An 8.7 kg control box hangs by four M8 bolts from an upright bracket, and its 1.5 mm steel wall is too thin to take their pull at single points. This part lies flat behind the wall and spreads the pull of one upper and one lower bolt, 96 mm apart on a vertical line. Each bolt passes a 9 mm hole in the wall and enters an M8 weld nut to DIN 929, 14 mm across flats, whose pilot needs a 10.5 mm hole in this part. Up to 720 N acts on the upper bolt when somebody leans on the box. Measured from midway between the bolts, the wall is flat for 62 mm up and down. At two per box, 800 are needed a year.

Joining both bolts with one strip spreads the pull along the wall and holds the nuts at the right pitch. The strip is 3 mm DC01, twice the wall's thickness and so eight times as stiff in bending for the same width. It is laser cut and stays flat, so it lies tight on the wall for spot welding.

It measures 30 x 120 mm. The length ends 2 mm short of the wall's bends at top and bottom. The width leaves about 7 mm beside the nut's corners, too little for a spot weld about 6 mm wide and its electrode, so the spot welds go along the middle of the strip, where about 80 mm is free between the nuts. Two 10.5 mm holes, 96 mm apart, centre the nuts by their pilots before they are projection welded.

CAD program (FreeCAD, mm):

```python
"""Nut strip."""

import FreeCAD as App
import Part
from FreeCAD import Vector

BOLT_GRID = (304, 96, 2, 2)
NUT_STRIP, DOUBLER_T = (30, 120, 3), 3  # spreads the bolts' pull over the wall
WELD_NUT_HOLE = 10.5

width, length, corner_radius = NUT_STRIP
strip = Part.makeBox(width, length, DOUBLER_T, Vector(-width / 2, -length / 2, 0))
corners = [e for e in strip.Edges if e.BoundBox.ZLength > DOUBLER_T / 2]
strip = strip.makeFillet(corner_radius, corners)

for y in (-BOLT_GRID[1] / 2, BOLT_GRID[1] / 2):
    hole = Part.makeCylinder(WELD_NUT_HOLE / 2, DOUBLER_T + 2, Vector(0, y, -1))
    strip = strip.cut(hole)

result = strip
Part.show(result)
```
